Two swinging blades of a slope mower are carried round by one part on the foot of a cutter spindle.

Interfaces, from the spindle's axis:
- Spindle foot: 25 mm in diameter with two flats 20 mm apart. Above is a 32 mm shoulder, below a bolt and washer. The flats are cut as long as this part needs.
- Blade pivots: M12 bolts at 120 mm, opposite each other. Each clamps a 20 mm sleeve against this part's lower face.

At 3,600 rpm each blade pulls outward with 6.5 kN, along a line 10 mm below that face. The drive gives 18 N m, with shocks when a blade meets a stump.

The part must balance as made, and the clamped joints mustn't settle. Wet grass and grit wear it. Yearly need: 600.

The pull isn't the hard part; its offset is. I take a flat bar 10 mm thick, so the line of pull lies 15 mm below its middle and bends it with 97.5 N m. At the pivot hole 40 - 12.5 = 27.5 mm of width is left: 97,500 / 458 mm³ = 213 MPa, plus 24 from the pull. S355 carries 237 MPa. At 8 mm thick it would see about 340, with next to nothing in hand.

The ends are rounded to 20 mm radius and the bar widens to 68 mm at the middle, where the spindle's hole takes metal away. That hole copies the two flats with 0.2 mm of play a side, so the shape drives the bar and no key is needed.

Laser cutting makes outline and holes in one go, and the bar is symmetrical, which balances it. It is zinc-plated, not painted: paint would creep under the bolts.

CAD program (CadQuery, mm):

```python
"""Blade bar."""

import math
import cadquery as cq


def sin(degrees):
    return math.sin(math.radians(degrees))


def cos(degrees):
    return math.cos(math.radians(degrees))


def polar(r, degrees, about=(0, 0)):
    return (about[0] + r * cos(degrees), about[1] + r * sin(degrees))


SHAFT_D = 25
BLADE_PIVOT = 120
BAR_T, BAR_R, BAR_FLATS = 10, 34, 20
END_R = 20

# direction from each centre to where the straight edges touch its arc
a = math.degrees(math.acos((BAR_R - END_R) / BLADE_PIVOT))
left, right = (-BLADE_PIVOT, 0), (BLADE_PIVOT, 0)

bar = (
    cq.Workplane("XY")
    .moveTo(*polar(END_R, 180 + a, left))
    .lineTo(*polar(BAR_R, 180 + a))
    .threePointArc((0, -BAR_R), polar(BAR_R, -a))
    .lineTo(*polar(END_R, -a, right))
    .threePointArc((BLADE_PIVOT + END_R, 0), polar(END_R, a, right))
    .lineTo(*polar(BAR_R, a))
    .threePointArc((0, BAR_R), polar(BAR_R, 180 - a))
    .lineTo(*polar(END_R, 180 - a, left))
    .threePointArc((-BLADE_PIVOT - END_R, 0), polar(END_R, 180 + a, left))
    .close()
    .extrude(BAR_T)
)

# shaft hole with two flats
shaft = (
    cq.Workplane("XY")
    .circle(SHAFT_D / 2 + 0.2)
    .extrude(BAR_T)
    .intersect(
        cq.Workplane("XY").box(2 * SHAFT_D, BAR_FLATS + 0.4, BAR_T, centered=(True, True, False))
    )
)

# blade pivot holes
result = (
    bar.cut(shaft)
    .faces(">Z")
    .workplane(origin=(0, 0, 0))
    .pushPoints([left, right])
    .hole(12.5)
)
```
